Used oil leaves the boiler of a diffusion pump through a short pipe under the sight-glass fitting, closed by a screw plug. Positions are from the fitting's level axis.
- Fitting: stainless, Ø50 outside with a Ø40 bore. A Ø16 hole points straight down through its wall. The pipe must not reach into the bore.
- Plug: M12 × 1.5, 12 mm long under its head, on a copper washer Ø17 × 1.5 mm. It is undone from below with a hexagon key at each oil change.
- Beside it: the pump's skirt, whose outside lies 13.8 mm from the pipe's axis.
- Filled with silicone oil at up to about 245 °C.
- Vacuum inside, air outside; no leak at plug or joint.
- 200 a year.

It is a small vacuum fitting that takes the torque of a key at every oil change. Turned from stainless 304 bar, it welds to the stainless fitting above.

The outside is Ø20. That gives the Ø17 washer a full flat seat inside the 0.5 mm chamfer, leaves 4 mm of metal round the M12 thread, and still clears the skirt by 3.8 mm.

A Ø15.7 spigot, 4 mm long, centres the pipe in the Ø16 hole while it is welded. Its tip stops 1 mm short of the fitting's bore, so it adds no obstacle there.

Below the shoulder the pipe is 20 mm long. The thread is 14 mm deep. With the washer in place the plug enters 10.5 mm, so it seals on the washer before it runs out of thread. That leaves 6 mm unthreaded beside the weld. A 10.5 mm bore runs right through for the oil.

The part in build123d (millimetres):

```python
"""Drain pipe, drawn upside down: the plug's end is at z = 0, 45 mm below the fitting's axis, and +Z points down in the pump."""

from build123d import *

PLAY = 0.3
M12_CORE = 10.5
PLUG_THREAD = 14
PIPE_D = 20
PIPE_SEAT = 16
PIPE_SPIGOT = 4
DRAIN_L = 20
CHAMFER = 0.5
DOWN = (Align.CENTER, Align.CENTER, Align.MAX)
length = DRAIN_L

with BuildPart() as part:
    Cylinder(PIPE_D / 2, length, align=DOWN)
    chamfer(part.edges().sort_by(Axis.Z)[-1], CHAMFER)
    Cylinder((PIPE_SEAT - PLAY) / 2, length + PIPE_SPIGOT, align=DOWN)
    Hole(M12_CORE / 2)
    Hole(12 / 2, PLUG_THREAD)

result = part.part
```
